We need the piece at the tip of a jib crane's arm that the customer's hoist hangs from. It must also close the arm, a 139.7 mm square tube with outside corners of 12.7 radius.

The hoist's top hook takes a 38.1 mm eye in plate up to 12 thick. Its point comes out under the tube and needs room there. The design load is 3,115 N straight down, impact included, and nothing may yield at 1.5 times that.

With the hoist off, the arm folds right back under the boom and its tip passes the crane's head. The tube's open end is then 227 mm from the mast's axis. Taking heights from the arm's underside, the head's gussets slope from a radius of 220 at 172 below to 114 at 152 above. Bolt heads reach up to 160 below. The piece must clear them all.

It works indoors for 20 years. Quantity: 150 a year.

One flat plate can both close the tube and carry the eye, with no joint between the two. I laser cut it from 10 mm S355, which leaves the hook 2 to spare, and weld it round the tube's end.

Its upper part copies the tube: 139.7 wide, with 12.7 corners at the top. It keeps that width for 35 mm below the arm, then tapers to a nose of 45 radius about the eye.

The eye's centre is 80 below the arm, which gives the hook's point 61 mm of height under the tube. Beside the eye there is 30 mm of steel each way: 1.5 × 3,115 / (60.7 × 10) = 8 MPa, far below the 355 yield.

The fold limits depth and thickness. The nose ends 125 below the arm, where the plate passes the sloping gussets by 12 mm, and the bolt heads by 35.

Both rims of the eye get a 1.5 chamfer, so the hook doesn't ride on a sharp edge.

The part in CadQuery (millimetres):

```python
"""Clevis. Closes the arm's tip and runs down to a round nose about the eye, which is the origin."""

from math import acos, atan2, cos, hypot, sin
import cadquery as cq

IN = 25.4
ARM_W = ARM_H = 5.5 * IN
TUBE_WALL = IN / 4
TUBE_R = 2 * TUBE_WALL
CLEVIS_T, CLEVIS_CHEEK, CLEVIS_R = 10, 35, 45
EYE_D, EYE_DROP, EYE_CHAMFER = 1.5 * IN, 80, 1.5  # for the lifter's top hook

half, cheek, top = ARM_W / 2, EYE_DROP - CLEVIS_CHEEK, EYE_DROP + ARM_H
touch = atan2(cheek, half) - acos(CLEVIS_R / hypot(half, cheek))
y, z = CLEVIS_R * cos(touch), CLEVIS_R * sin(touch)
clevis = (
    cq.Workplane("YZ")
    .moveTo(y, z)
    .lineTo(half, cheek)
    .lineTo(half, top)
    .lineTo(-half, top)
    .lineTo(-half, cheek)
    .lineTo(-y, z)
    .threePointArc((0, -CLEVIS_R), (y, z))
    .close()
    .moveTo(0, 0)
    .circle(EYE_D / 2)
    .extrude(CLEVIS_T / 2, both=True)
    .edges("|X and >Z")
    .fillet(TUBE_R)
    .edges("%CIRCLE")
    .filter(lambda edge: edge.IsClosed())
    .chamfer(EYE_CHAMFER)
)

result = clevis
```
